Electrics and battery in a robot's hull need a removable cover over an opening 304 x 842 mm. The steel rim round it is 392 wide and has sixteen M6 threads. Measured forward from the rear row, they lie 184 mm either side of the middle at 0, 178, 356, 534, 712 and 890, and 60 mm either side at 0 and 898. The rim ends 12 mm behind the rear row. A foam gasket, 5 mm thick and about 42 mm wide along the sides, is held at 3.5 mm by spacers at the screws, and pushes back with about 0.05 N/mm². A deck beam crosses 15 mm above the rim. Hose water and rain fall on it; 60 a year.

The cover has to stay flat enough between screws to keep the foam squeezed, and low enough to pass under the deck beam. A flat sheet does both: 5052 aluminium, 4 mm thick and laser cut, 392 x 922 mm with 6 mm corners.

Taking only the 42 mm strip over the gasket as a beam, the foam's 2.1 N/mm bows it by about 0.35 mm over an inner 178 mm pitch, and by up to 0.9 mm over the last one at each end. The foam is squeezed by 1.5 mm, so about 0.6 mm remains at the worst place.

With the spacers, the sheet and a 3.3 mm button head the stack is 10.8 mm high, inside the 15. The sixteen 6.6 mm holes take up the rim's welding error. No edge is folded, so the gasket meets one plane all round.

The part in FreeCAD (millimetres):

```python
"""Lid. The robot's front is toward -y, and the rear row of screws lies at y = 590; z = 0 is the underside."""

import FreeCAD as App
import Part
from FreeCAD import Vector

CLEARANCE = {3: 3.4, 4: 4.5, 5: 5.5, 6: 6.6, 8: 9, 10: 11, 12: 13.5, 16: 18}  # ISO 273 medium
RIM_HALF = 196
HATCH_Y = (-280, 562)
LID_T = 4
LID_LAP = 40
LID_SCREWS = [(s * 184, y) for s in (-1, 1) for y in range(-300, 600, 178)] + [(x, y) for x in (-60, 60) for y in (-308, 590)]

t = LID_T
hole = CLEARANCE[6]

part = Part.makeBox(2 * RIM_HALF, HATCH_Y[1] - HATCH_Y[0] + 2 * LID_LAP, t, Vector(-RIM_HALF, HATCH_Y[0] - LID_LAP, 0))
part = part.makeFillet(6, [e for e in part.Edges if e.BoundBox.ZLength > t / 2])
part = part.cut([Part.makeCylinder(hole / 2, t, Vector(x, y, 0)) for x, y in LID_SCREWS])

result = part
Part.show(result)
```
